Motors travel to dealers with their two small receptacles open. A cover for transport and storage is needed.

- Receptacle: a round metal shell, 15.9 mm outside, standing 12 mm above its square flange.
- Four screw heads, 5.6 mm across and 2.4 mm high, sit on the flange on an 18.3 mm square.
- It goes on by hand without tools, stays on when the crate is shaken, and comes off with two fingers, also in gloves.
- It keeps out dust and splashes and must not scratch the shell.
- It should be seen at once, so that nobody forgets to take it off.
- Two on each motor, so 6000 a year.

A soft push-on cap does all of this. LDPE stretches over the shell without marking it, and it can be moulded in red.

The bore is 15.6 mm, 0.3 mm under the shell, so the plastic stretches by about 2 %. Only the first 3 mm below the top grip in full. From there the bore widens to 16.1 mm at the mouth, and the grip fades out 7 mm below the top, so the cap starts easily and the mould's core draws out without an undercut.

The skirt reaches 9.7 mm down the 12 mm shell and ends 2.3 mm above the flange. It is 18.7 mm across at most, which leaves the screw heads free. A brim of 23.5 mm stands out 2.4 mm all round as a grip for fingers.

The top is 1.3 mm thick. The skirt narrows towards its mouth, so the mould parts simply under the brim.

The model, in build123d:

```python
"""Small cap."""

from build123d import *

SMALL_SOCKET = (25.4, 2.5, 18.3, 3.2, 15.9, 12, 14, 6)  # the receptacle's flange, its thickness, hole pitch, hole, shell, the shell's height, rear shell, its length
SMALL_CAP = (23.5, 18.7, 11)
CAP_T, CAP_BAND, CAP_GRIP, CAP_LEAN = 1.3, 3, 0.3, 0.25


def outline(corners, plane=Plane.XY):
    """A sketch through corners; a third number rounds that corner."""
    with BuildSketch(plane) as sketch:
        Polygon(*[corner[:2] for corner in corners], align=None)
        for x, y, *radius in corners:
            if radius:
                fillet(sketch.vertices().sort_by_distance((x, y, 0))[0], radius[0])
    return sketch.sketch


def section(corners):
    """Half a section (r, z), to be revolved about z."""
    return outline(corners, Plane.XZ)


def cap_section(cap, socket):
    """z = 0 lies on the shell's rim. A short band grips the shell in full; below it the bore widens and the grip fades out."""
    (brim, skirt, height), bore = cap, (socket[4] - CAP_GRIP) / 2
    return [(0, 0), (0, CAP_T), (brim / 2 - 0.2, CAP_T), (brim / 2, 0), (skirt / 2, 0), (skirt / 2 - CAP_LEAN, CAP_T - height), (bore + CAP_LEAN, CAP_T - height), (bore, -CAP_BAND), (bore, 0)]


with BuildPart() as cap:
    revolve(section(cap_section(SMALL_CAP, SMALL_SOCKET)), Axis.Z)

result = cap.part
```
